- Fixed pivot on one side of a tilting camera head weighing 0.13 kg. A motor carries the other side.
- Datum: a flat seat in the outer side of a plastic cheek, in a recess 18.6 mm across and open outward.
- From the seat an 8.3 mm hole leads inward. The cheek ends after 8 mm.
- A ball bearing with an 8 mm bore sits in the head, from 8.8 to 13.8 mm.
- The cheek has two pilot holes for 2.2 mm screws, 6.5 mm to either side of the axis.
- The bearing cannot be supported from behind, so assembly must put no force through its balls.
- It has to come out again for service, from outside only.
- Outdoors, wet. 40 a year.

The axle carries about half the head's weight, under a newton, so assembly decides this piece. A press fit would drive its force through the balls into the head. The shank is therefore 7.97 mm for an 8 mm bore and slides in by hand. Removable retaining compound fills the 0.03 mm of play.

It reaches 13.8 mm from the seat, flush with the bearing's far side, so all of the bore but the last 0.5 mm is supported. There a chamfer helps the shank in.

The head is 18 mm across and 2 mm thick. It fills the recess with 0.3 mm to spare all round and takes two screws, which fix the axle to the cheek.

With the head sunk in its recess, there is nothing to grip when it has to come out. An M3 thread in its centre takes a screw that draws the axle. The compound grips about 113 mm² of the shank, and at 6 N/mm² it takes some 680 N to break. With nothing to hold the bearing, that pull would pass through the balls and the camera head to the motor. So a slotted steel plate is first slid over the shank from the side, where it fills the 0.8 mm between cheek and bearing and holds back the inner ring.

I turn it from 303 stainless, which cuts and taps easily and needs no coating that would change the fit.

CAD program (CadQuery, mm):

```python
"""Tilt axle. Slides into its bearing by hand, so no force passes the balls, the head or the tilt motor. A removable retaining compound fills the play."""

import math
import cadquery as cq


def sin(degrees):
    return math.sin(math.radians(degrees))


def cos(degrees):
    return math.cos(math.radians(degrees))


def polar(radius, degrees):
    return radius * cos(degrees), radius * sin(degrees)


def ring(radius, count, start=0):
    return [polar(radius, start + 360 * k / count) for k in range(count)]


CLEAR = {2: 2.4, 2.5: 2.9, 3: 3.4, 4: 4.5, 5: 5.5, 6: 6.6, 8: 9}
LEAD_IN = 0.3
SLOT_W = 38
BALL_W = SLOT_W - 1.6
AXLE_D = 8
AXLE_HEAD_D = 18
AXLE_HEAD_H = 2
AXLE_SEAT = 27
BEARING_W = 5
AXLE_PLAY, AXLE_LEAD_IN = 0.03, 0.5  # a slip fit in the bearing, for retaining compound
AXLE_SCREWS, AXLE_PULLER = ring(6.5, 2), 8  # an M3 screw in its head draws the axle out
AXLE_L = AXLE_SEAT - BALL_W / 2 + BEARING_W

result = (
    cq.Workplane("XY")
    .circle(AXLE_HEAD_D / 2)
    .extrude(AXLE_HEAD_H)
    .faces("<Z")
    .workplane()
    .circle((AXLE_D - AXLE_PLAY) / 2)
    .extrude(AXLE_L)
    .faces("<Z")
    .edges()
    .chamfer(AXLE_LEAD_IN)
    .faces(">Z")
    .edges()
    .chamfer(LEAD_IN)
    .faces(">Z")
    .workplane()
    .hole(3, AXLE_PULLER)
    .pushPoints(AXLE_SCREWS)
    .hole(CLEAR[2])
)
```
